At each fingertip of an air-driven glove a bellows ends, and this part passes its push through the cloth on the finger's back to a tape under it. Measured from the last fold toward the tip, the bellows is 10.6 mm across up to 3.3 mm, has an 8.6 mm waist up to 5.1 mm, and ends in a closed bulb, again 10.6 mm across, at 8.9 mm. Its axis lies 9 mm above the part's underside. The push reaches 15 N, and under vacuum the pull is up to 11 N. A removable hood covers it from 3.4 to 10.6 mm, with a 10.9 mm bore, legs 11.9 mm apart that end 7.6 mm below the axis and, centred at 7.0 mm along and 5.0 below the axis, a window in each leg, 4.6 x 1.9 mm. The cloth ends at least 23 mm from the last fold. Make 100,000 a year.

Push and pull need different faces. For the push, the closed bulb bears on an upright wall 1.6 mm thick. For the pull, a saddle 1.6 mm thick stands in the waist and catches the bulb's shoulder. Each has 0.1 mm of play.

The wall is the stressed part. The seat's sides brace it up to 3.2 mm under the axis, so 15 N bends it over 3.2 mm: 48 N·mm on a section of about 10.2 x 1.5 mm gives some 13 MPa, well inside what PP carries. Its top has a 5.3 mm radius to fit under the hood.

The push also tries to roll the seat forward, so it is sewn down at heel and toe, in two rows of four holes 10.7 mm apart. The toe is widened to 14 mm, and the part ends at 14.2 mm, well within the cloth.

It is moulded in PP and fed at the toe; side lugs catch the hood's windows. A wide toe that ran back to 7.0 mm would lie under half of each lug, and the mould would need a slide at either side. So each side is notched under its lug from 4.5 to 9.5 mm, through the toe and 0.2 mm into the seat's side. The notches widen downward, and a straight draw frees the lugs.

CAD program (CadQuery, mm):

```python
"""Tip seat. From the last fold on. Heel and toe are stitched down 10.7 apart, so the thrust can't rock it."""

import math
import cadquery as cq

DRAFT = 1
ROOT_R = 0.3  # inside corners of mouldings
CREST_D = 16
TIP_NECK_L = 3.3
TIP_WAIST_L = 1.8
BULB_L = 3.8
CLIP_L = 17
AXIS_H = 9  # from the seat's sole to the bellows' axis
SEAT_W, SEAT_WALL, SADDLE_D, SADDLE_DROP = 11.9, 1.2, 8.8, 0.6
COVER_GAP = 11.9
TOE_W, TOE_L = 14, 3.6
BUTT_T, BUTT_D, SIDE_DROP = 1.6, 10.4, 3.2  # the wall that the closed tip pushes on, and the tip seat's sides under the axis
LUG_OUT = 0.6
LUG_L = 4
LUG_H = 1.4
LUG_Z = -5.8
NOTCH_IN, NOTCH_L = 0.2, LUG_L + 1  # under each lug, so that the mould's lower half reaches it without a slide
STITCH_D, STITCH_PITCH, STITCH_COUNT, STITCH_EASE = 1.3, 2.6, 4, 0.25
END_PLAY = 0.1


def slope(length):
    """What a diameter gains by its draft."""
    return 2 * length * math.tan(math.radians(DRAFT))


BUTT_Y = TIP_NECK_L + TIP_WAIST_L + BULB_L + END_PLAY
TIP_BOX = (TIP_NECK_L + END_PLAY, BUTT_Y + BUTT_T)
TIP_END = TIP_BOX[1] + TOE_L
TIP_ROWS = (TIP_BOX[0] / 2, TIP_END - TOE_L / 2)
sole = (0, TIP_END)
foot = (TOE_W, TIP_END - 2 * TOE_L, TIP_END)
box = TIP_BOX
well = (TIP_NECK_L + TIP_WAIST_L - END_PLAY, BUTT_Y)
rows = TIP_ROWS

floor, middle = -AXIS_H + SEAT_WALL, sum(box) / 2

outline = (
    cq.Sketch()
    .polygon([
        (-SEAT_W / 2, sole[0]),
        (SEAT_W / 2, sole[0]),
        (SEAT_W / 2, foot[1]),
        (foot[0] / 2, foot[1]),
        (foot[0] / 2, foot[2]),
        (-foot[0] / 2, foot[2]),
        (-foot[0] / 2, foot[1]),
        (-SEAT_W / 2, foot[1]),
        (-SEAT_W / 2, sole[0]),
    ])
    .vertices("<Y or >Y or <X or >X")
    .fillet(0.8)
)
tray = cq.Workplane("XY", origin=(0, 0, -AXIS_H)).placeSketch(outline).extrude(SEAT_WALL, taper=DRAFT)
tray = tray.union(
    cq.Workplane("XY", origin=(0, middle, -AXIS_H))
    .rect(SEAT_W, box[1] - box[0] + slope(AXIS_H / 2))
    .extrude(AXIS_H - SADDLE_DROP, taper=DRAFT)
)
tray = tray.cut(
    cq.Workplane("XZ", origin=(0, sole[0], 0))
    .circle(SADDLE_D / 2)
    .extrude(sole[0] - sole[1])
)
tray = tray.cut(
    cq.Workplane("XY", origin=(0, (well[0] + sole[1]) / 2, -SIDE_DROP))
    .rect(CREST_D, sole[1] - well[0])
    .extrude(SIDE_DROP, taper=-DRAFT)
)

wall = (
    cq.Workplane("XY", origin=(0, (well[1] + box[1]) / 2, floor))
    .rect(BUTT_D, box[1] - well[1] + slope(AXIS_H / 2 - SEAT_WALL))
    .extrude(BUTT_D / 2 - floor, taper=DRAFT)
    .intersect(
        cq.Workplane("XZ", origin=(0, box[0], -AXIS_H - 0.3))
        .slot2D(2 * AXIS_H + BUTT_D + 0.2, BUTT_D + 0.2, 90)
        .extrude(-CLIP_L)
    )
)
tray = tray.union(wall)

pit = (
    cq.Workplane("XY", origin=(0, sum(well) / 2, floor))
    .placeSketch(
        cq.Sketch()
        .rect(SEAT_W - 2 * SEAT_WALL - slope(AXIS_H), well[1] - well[0])
        .vertices()
        .fillet(2 * ROOT_R)
    )
    .extrude(2 * AXIS_H, taper=-DRAFT)
    .faces("<Z")
    .edges()
    .fillet(ROOT_R)
)
tray = tray.cut(pit)

tray = tray.cut(
    cq.Workplane("XY", origin=(0, middle, -AXIS_H))
    .rarray(SEAT_W - 2 * NOTCH_IN + TOE_W, 1, 2, 1)
    .rect(TOE_W, NOTCH_L)
    .extrude(AXIS_H + LUG_Z, taper=DRAFT)
)

lug = (
    cq.Workplane("XZ", origin=(0, middle, 0))
    .polyline([
        (SEAT_W / 2 - 0.5, LUG_Z),
        (COVER_GAP / 2 + LUG_OUT, LUG_Z),
        (COVER_GAP / 2 + LUG_OUT, LUG_Z + 0.3),
        (SEAT_W / 2 - 0.5, LUG_Z + LUG_H + 0.7),
    ])
    .close()
    .extrude(LUG_L / 2, both=True)
)
tray = tray.union(lug).union(lug.mirror("YZ"))

stitches = [((i - (STITCH_COUNT - 1) / 2) * STITCH_PITCH, y) for y in rows for i in range(STITCH_COUNT)]
tray = (
    tray.copyWorkplane(cq.Workplane("XY", origin=(0, 0, floor)))
    .pushPoints(stitches)
    .cskHole(STITCH_D, STITCH_D + 2 * STITCH_EASE, 82, SEAT_WALL)
)

result = tray
```
